Between a robot arm's slewing spindle and the drum above it lies one turning plate. Origin: slewing axis, plate's underside.
- Below: a spindle with a 55 mm shoulder, a 29.94 mm pilot that rises 3 mm, and six M4 threads on a 40 mm circle, from 30° on. Leads come up through its bore and sweep close over the plate.
- Above: four pillars with M4 threads on a 114 mm circle at 45°.
- Around: a drum with a 130.3 mm rebate, held by two radial M3 screws at 35° and 145°, 3 mm above the underside.
- A 6 mm stop pin at (48, 0) sticks out 3.5 mm below and takes 188 N.
- The fixed ring underneath is 4 mm away.
- Overturning moment 45 Nm in a stall.
- Dry indoor use, 100 a year.

I use a disc of 6 mm aluminium 5052-H32, 130 mm across, laser-cut and then drilled. It sits in the drum's rebate with 0.3 mm of play.

The rim screws set the thickness: an M3 thread in the middle of the edge leaves 1.5 mm of metal on either side. The threads are 8 mm deep.

No screw may stand proud. Above, the leads would rub on the spindle's six heads; below, a 4 mm cap head would fill the whole gap to the fixed ring. So the spindle's screws are countersunk from above and the pillars' screws from below. An M4 countersink takes 2.2 mm and leaves 3.8 mm of plate below it. In a stall each pillar pulls about 45 / 0.081 / 2 = 280 N.

The middle hole is 30.3 mm, to go over the pilot; the countersunk screws centre the plate. The stop pin is pressed into a reamed hole of 5.98 mm.

The model, in build123d:

```python
"""Turntable."""

import math
from build123d import *

CUT_PLAY = 0.3
PRESS = 0.02


def ring(pcd, angles, x=0):
    return [(x + pcd / 2 * math.cos(math.radians(a)), pcd / 2 * math.sin(math.radians(a))) for a in angles]


FOUR = range(45, 360, 90)
SIX = range(30, 360, 60)
SPINDLE_PILOT = 30
SPINDLE_PCD = 40
WAIST_STOP_R, WAIST_PIN_D = 48, 6
TIE_PCD = 114
TURNTABLE_T = 6
TURNTABLE_D = 130
TIES = ring(TIE_PCD, FOUR)
DRUM_SCREW_ANGLES = (35, 145)
DRUM_SCREW_TAP = 8
CUT = Mode.SUBTRACT


def on_face(place, points, z, way=1):
    return [place * Pos(x, y, z) * Rot(90 - 90 * way, 0, 0) for x, y in points]


def radial(place, r, z=0):
    return place * Pos(r, 0, z) * Rot(0, 90, 0)


ORIGIN = Location()
HEADS = {  # across, high, key
    "ISO4762": {2: (3.8, 2, 1.5), 2.5: (4.5, 2.5, 2), 3: (5.5, 3, 2.5), 4: (7, 4, 3), 5: (8.5, 5, 4)},
    "ISO7380": {3: (5.7, 1.65, 2)},
    "ISO7380-2": {4: (9.4, 2.2, 2.5)},
    "ISO10642": {3: (6.72, 1.86, 2), 4: (8.96, 2.48, 2.5), 5: (11.2, 3.1, 3)},
    "ISO4026": {3: (3, 0, 1.5)},
}
CAP, BUTTON, FLANGED, SUNK, GRUB = HEADS
CLEAR = {2: 2.4, 2.5: 2.9, 3: 3.4, 4: 4.5, 5: 5.5}
THREAD_PITCH = {2: 0.4, 2.5: 0.45, 3: 0.5, 4: 0.7, 5: 0.8}
TAP_DRILL = {2: 1.6, 3: 2.5, 4: 3.3, 5: 4.2}


def outline(corners):
    """A polygon of (x, y) or (x, y, corner radius)."""
    with BuildSketch() as sketch:
        points = [c[:2] for c in corners]
        turn = sum(a[0] * b[1] - a[1] * b[0] for a, b in zip(points, points[1:] + points[:1]))
        Polygon(*(points if turn > 0 else points[::-1]), align=None)
        for corner in corners:
            if len(corner) > 2:
                fillet(sketch.vertices().sort_by_distance((*corner[:2], 0))[0], corner[2])
    return sketch.sketch


def discs(points, d):
    with BuildSketch() as sketch:
        with Locations(*points):
            Circle(d / 2)
    return sketch.sketch


def broken(profile):
    """The corners of a turned profile (r, z), with those given as (r, z, chamfer) broken."""
    points = []
    for before, corner, after in zip(profile[-1:] + profile, profile, profile[1:] + profile[:1]):
        for other in (before, after) if len(corner) > 2 else (None,):
            share = corner[2] / math.dist(corner[:2], other[:2]) if other else 0
            points.append(tuple(c + (o - c) * share for c, o in zip(corner[:2], other or corner)))
    return points


def spin(profile, place=ORIGIN, mode=Mode.ADD):
    revolve(place * (Plane.XZ * outline(broken(profile))), Axis(place), mode=mode)


def layer(sketch, z0, z1, mode=Mode.ADD):
    extrude(Plane.XY.offset(z0) * sketch, z1 - z0, dir=(0, 0, 1), mode=mode)


def countersinks(places, d, depth):
    with Locations(*places):
        CounterSinkHole(CLEAR[d] / 2, HEADS[SUNK][d][0] / 2, depth, 90)


def tapped(places, d, depth):
    """Blind tapped holes below the places: the drill goes three pitches further."""
    r, floor = TAP_DRILL[d] / 2, depth + 3 * THREAD_PITCH[d]
    for place in places:
        spin([(0, 0), (d / 2, 0), (d / 2, -depth), (r, -depth), (r, -floor), (0, -floor - 0.6 * r)], place, CUT)


def rim_holes(thickness):
    """Places for the drum's screws, in the middle of the plate's edge."""
    return [radial(Rot(0, 0, angle), TURNTABLE_D / 2, thickness / 2) for angle in DRUM_SCREW_ANGLES]


with BuildPart() as part:
    layer(discs([(0, 0)], TURNTABLE_D), 0, TURNTABLE_T)
    layer(discs([(0, 0)], SPINDLE_PILOT + CUT_PLAY), 0, TURNTABLE_T, CUT)
    countersinks(on_face(ORIGIN, ring(SPINDLE_PCD, SIX), TURNTABLE_T), 4, TURNTABLE_T)
    countersinks(on_face(ORIGIN, TIES, 0, -1), 4, TURNTABLE_T)
    layer(discs([(WAIST_STOP_R, 0)], WAIST_PIN_D - PRESS), 0, TURNTABLE_T, CUT)
    tapped(rim_holes(TURNTABLE_T), 3, DRUM_SCREW_TAP)

result = part.part
```
